Datum, mm: x from the module's left side, y back from the face, z up from the underside.
- Front of a server power module, 98 wide, 40 high; carries everything below.
- Fans: two, 38 × 38 × 28, centres x 40.7 and 79, z 20, holes on a 30 square. They blow out through the face.
- Snap-in inlet for a 0.8 panel: cut-out 20 wide, 27.5 high, centre (11, 17).
- Lamp clip: hole 4.5 at (18.4, 35.6).
- Handle posts: M3 screws at x 55.7, z 5 and 35; 150 N pull.
- Latch leaf: two 2 mm rivets at y 54, z 21.5 and 31.5, on a face at x 1.6; rests outward at x 0.8, y 13. Its tongue leaves at z 37.1 to 37.9 and stops at x 15.3. At the same height its catch passes out over the left wall, at y 5 to 12, and stands 2.4 proud; it takes 150 N toward the back.
- Base (1.0, its sides 15 high) and cover (0.8): sides from y 29.7, top and floor from 31.2; M3 screws at (14, 35.5), (84, 35.5), and left at y 60, z 26.5.
- Yearly: 30,000.

The inlet fixes the sheet at 0.8, and that suits the fans: 40 less two sheets leaves 38.4 for a 38 frame. DC01 steel from a progressive die, zinc-plated after forming, is cheap at this number.

The right fan ends at x 98, so there is no room for a right wall. The piece is a U of top, face and floor, with one wall on the left. That wall is bent down from the top. Two tabs, from the face and from the floor, are riveted inside it and close the corner.

Behind y 27.4 the wall steps in by its own thickness and runs on inside the cover to y 66, as a tail for the latch's rivets. Top and floor step in too, by 0.8 and 1.0, and end as lips with drawn M3 collars.

Each fan has four windows between 2 mm spokes, round a 24 disc with a 10 hole, in front of the fan's hub. A slot above the inlet passes the tongue and ends at x 15.3 as its stop.

CAD program (CadQuery, mm):

```python
"""Front bracket."""

import math
import cadquery as cq

WIDTH = 98
HEIGHT = 40
SHEET, BEND_R = 0.8, 0.4  # cover and bracket
BASE_SHEET = 1
BASE_H = 15
JOGGLE = 35  # slope of the step that takes a lip inside its neighbour
RELIEF = 1
SEAM_Y, SIDE_Y = 31.2, 29.7  # where top and floor begin behind the bracket, and where the sides do
LIP_X, LIP_END = (2.5, 91), 40  # the bracket's lips
LIP_SCREWS = [(14, 35.5), (WIDTH - 14, 35.5)]  # on top; the same two underneath
M3 = 3
M3_CLEAR = 3.2
SEAT_DEPTH, COLLAR_H = 0.5, 1  # coined countersinks; drawn collars with 1.8 of thread
FAN = 38
FAN_T = 28
FAN_PITCH = 30
FAN_GAP, FAN_ROOM = 0.3, 0.8  # beside and behind the frames, which vary by 0.3 across and 0.5 in depth
FAN_X = (40.7, 40.7 + FAN + FAN_GAP)
FAN_SCREW_HEAD = 6
GRILLE, GRILLE_HUB, GRILLE_EYE, SPOKE = 17.8, 24, 10, 2
FAN_Z = (HEIGHT / 2 - FAN_PITCH / 2, HEIGHT / 2 + FAN_PITCH / 2)
POST_X = FAN_X[0] + FAN_PITCH / 2
FAN_SCREWS = [(x, z) for x in (FAN_X[0] - FAN_PITCH / 2, FAN_X[1] - FAN_PITCH / 2, FAN_X[1] + FAN_PITCH / 2) for z in FAN_Z]
INLET_X = 11
INLET_Z = 17
INLET_CUT = (27.5, 20)
INLET_TOP = INLET_Z + INLET_CUT[0] / 2
LAMP_X = 18.4
LAMP_Z = 35.6
LAMP_HOLE = 4.5
RIVET_HOLE = 2.1
FLUSH_HEAD = 3.1
LEAF_Z = (18, 35)
TONGUE_Z = 37.1
FLANGE_Y = (13, 26)
LEAF_ROOT = 50
TAIL_END = 66
WALL_END, TAIL_Z = 27.4, (BASE_H + 0.2, 37)  # behind its end the left wall runs on inside the cover, as a tail that carries the leaf
TAIL_SCREW = (60, sum(LEAF_Z) / 2)
LEAF_RIVETS = [(LEAF_ROOT + 4, z) for z in (LEAF_Z[0] + 3.5, LEAF_Z[1] - 3.5)]
TIE_GAP, FACE_TIE_END, FLOOR_TIE_Y, FLOOR_TIE_Z = 0.1, 8.5, 19, 9
TIE_RIVETS = [(5.5, 33.5), (23.2, 5.5)]
LATCH_SLOT_X, LATCH_SLOT_Z = 15.3, TONGUE_Z - 0.6
RUN = 1 / math.tan(math.radians(JOGGLE))  # a joggle's length for each mm of its step


def block(x, y, z):
    """A box between two values on each axis."""
    return cq.Workplane(origin=(x[0], y[0], z[0])).box(x[1] - x[0], y[1] - y[0], z[1] - z[0], centered=False)


def section(workplane, middle_line, thickness, radius):
    """The section of a bent sheet: straights joined by arcs."""
    outline = workplane
    # Out along one skin, back along the other
    for way_points, begin in ((middle_line, cq.Workplane.moveTo), (middle_line[::-1], cq.Workplane.lineTo)):
        points = [cq.Vector(*point) for point in way_points]
        ways = [(b - a).normalized() for a, b in zip(points, points[1:])]
        aside = [cq.Vector(-way.y, way.x) * (thickness / 2) for way in ways]
        start, end = points[0] + aside[0], points[-1] + aside[-1]
        outline = begin(outline, start.x, start.y)
        for k, corner in enumerate(points[1:-1]):
            back = (radius + thickness / 2) * math.tan(ways[k].getAngle(ways[k + 1]) / 2)
            enter, leave = corner + aside[k] - ways[k] * back, corner + aside[k + 1] + ways[k + 1] * back
            outline = outline.lineTo(enter.x, enter.y).tangentArcPoint((leave.x, leave.y), relative=False)
        outline = outline.lineTo(end.x, end.y)
    return outline.close()


def grille():
    """Four windows between spokes, round a disc with an eye."""
    side, corner, web = 11, 7.2, SPOKE / math.sqrt(2)
    half = [(side, side + web), (side, GRILLE - side + corner), (corner, GRILLE)]
    outline = [(0, web), *half, *[(-x, y) for x, y in reversed(half)]]
    window = cq.Workplane("XZ").polyline(outline).close().extrude(-SHEET)
    windows = window
    for angle in (90, 180, 270):
        windows = windows.union(window.rotate((0, 0, 0), (0, 1, 0), angle))
    hub = cq.Workplane("XZ").circle(GRILLE_HUB / 2).extrude(-SHEET)
    eye = cq.Workplane("XZ").circle(GRILLE_EYE / 2).extrude(-SHEET)
    return windows.cut(hub).union(eye)


mid, corner, knee, ear = SHEET / 2, SHEET + BEND_R, SHEET + FAN_T + FAN_ROOM, SEAM_Y - 0.2
top, cut, tie, root = HEIGHT - mid, knee - 0.8, SHEET + TIE_GAP + mid, corner + RELIEF
line = [(LIP_END, top - SHEET), (knee + SHEET * RUN, top - SHEET), (knee, top), (mid, top),
        (mid, mid), (knee, mid), (knee + BASE_SHEET * RUN, mid + BASE_SHEET), (LIP_END, mid + BASE_SHEET)]
bracket = section(cq.Workplane("YZ"), line, SHEET, BEND_R).extrude(WIDTH)
for x, y in (((0, LIP_X[0]), WALL_END), ((LIP_X[1], WIDTH), cut)):
    bracket = bracket.cut(block(x, (y, LIP_END), (0, HEIGHT)))
for z in (0, HEIGHT - SHEET):  # ears that close the seam beside the lips
    bracket = bracket.union(block((LIP_X[1] + RELIEF, WIDTH), (cut, ear), (z, z + SHEET)))
for x, y, z in ((RELIEF, (0, WALL_END), (0, INLET_TOP)), (root, (FLOOR_TIE_Y - RELIEF, WALL_END), (0, SHEET)),
                (root, (0, SHEET), (INLET_TOP, HEIGHT)), (root, (FLANGE_Y[0] - RELIEF, WALL_END), (HEIGHT - SHEET, HEIGHT)),
                (INLET_X, (0, SHEET), (INLET_TOP - INLET_CUT[0], INLET_TOP)), (LATCH_SLOT_X, (0, corner + 0.3), (LATCH_SLOT_Z, HEIGHT))):
    bracket = bracket.cut(block((0, x), y, z))

# Left wall, bent down from the top. It is lower where the catch passes, and its front edge closes the inlet's cut-out
wall_plane = cq.Workplane("XZ", origin=(0, WALL_END, 0))
wall_bend = section(wall_plane, [(root, top), (mid, top), (mid, LATCH_SLOT_Z)], SHEET, BEND_R).extrude(WALL_END - FLANGE_Y[0])
bracket = (
    bracket.union(wall_bend)
    .union(block((0, SHEET), (0, WALL_END), (0, LATCH_SLOT_Z)))
    .union(block((0, SHEET), (0, SIDE_Y - 0.3), (0, TAIL_Z[0] - RELIEF)))
)
tail = [(mid, WALL_END), (mid, WALL_END + 0.8), (mid + SHEET, WALL_END + 0.8 + SHEET * RUN), (mid + SHEET, TAIL_END)]
bracket = bracket.union(
    section(cq.Workplane(origin=(0, 0, TAIL_Z[0])), tail, SHEET, BEND_R).extrude(TAIL_Z[1] - TAIL_Z[0])
)
face_tie = [(root, mid), (tie, mid), (tie, FACE_TIE_END)]
bracket = bracket.union(
    section(cq.Workplane(origin=(0, 0, INLET_TOP)), face_tie, SHEET, BEND_R).extrude(LATCH_SLOT_Z - INLET_TOP)
)
floor_tie = [(root, mid), (tie, mid), (tie, FLOOR_TIE_Z)]
bracket = bracket.union(
    section(cq.Workplane("XZ", origin=(0, WALL_END, 0)), floor_tie, SHEET, BEND_R).extrude(WALL_END - FLOOR_TIE_Y)
)

# Flush rivets, from the left
for places, depth in ((TIE_RIVETS, 0), (LEAF_RIVETS, SHEET)):
    bracket = (
        bracket.copyWorkplane(cq.Workplane("ZY", origin=(depth, 0, 0)))
        .pushPoints([(z, y) for y, z in places])
        .cskHole(RIVET_HOLE, FLUSH_HEAD, 90, depth=root)
    )

# Openings in the face
for x in FAN_X:
    bracket = bracket.cut(grille().translate((x, 0, HEIGHT / 2)))
inlet = (
    cq.Workplane("XZ")
    .center(INLET_X, INLET_Z)
    .rect(INLET_CUT[1], INLET_CUT[0])
    .extrude(-SHEET)
    .edges("|Y")
    .fillet(1)
)
lamp = cq.Workplane("XZ").center(LAMP_X, LAMP_Z).circle(LAMP_HOLE / 2).extrude(-SHEET)
posts = cq.Workplane("XZ").pushPoints([(POST_X, z) for z in FAN_Z]).circle(M3_CLEAR / 2).extrude(-SHEET)
bracket = bracket.cut(inlet).cut(lamp).cut(posts)
bracket = (
    bracket.copyWorkplane(cq.Workplane("XZ"))
    .pushPoints(FAN_SCREWS)
    .cskHole(FAN_SCREW_HEAD - 2 * SEAT_DEPTH, FAN_SCREW_HEAD, 90, depth=BASE_SHEET)
)

# Threaded collars on top, underneath and on the tail
for plane, origin, places, length in (("XY", (0, 0, HEIGHT - SHEET), LIP_SCREWS, -SHEET - COLLAR_H),
                                      ("XY", (0, 0, BASE_SHEET), LIP_SCREWS, SHEET + COLLAR_H),
                                      ("YZ", (SHEET, 0, 0), [TAIL_SCREW], SHEET + COLLAR_H)):
    collars = cq.Workplane(plane, origin=origin).pushPoints(places).circle((M3 + SHEET) / 2).extrude(length)
    threads = cq.Workplane(plane, origin=origin).pushPoints(places).circle(M3 / 2).extrude(length)
    bracket = bracket.union(collars).cut(threads)

result = bracket
```
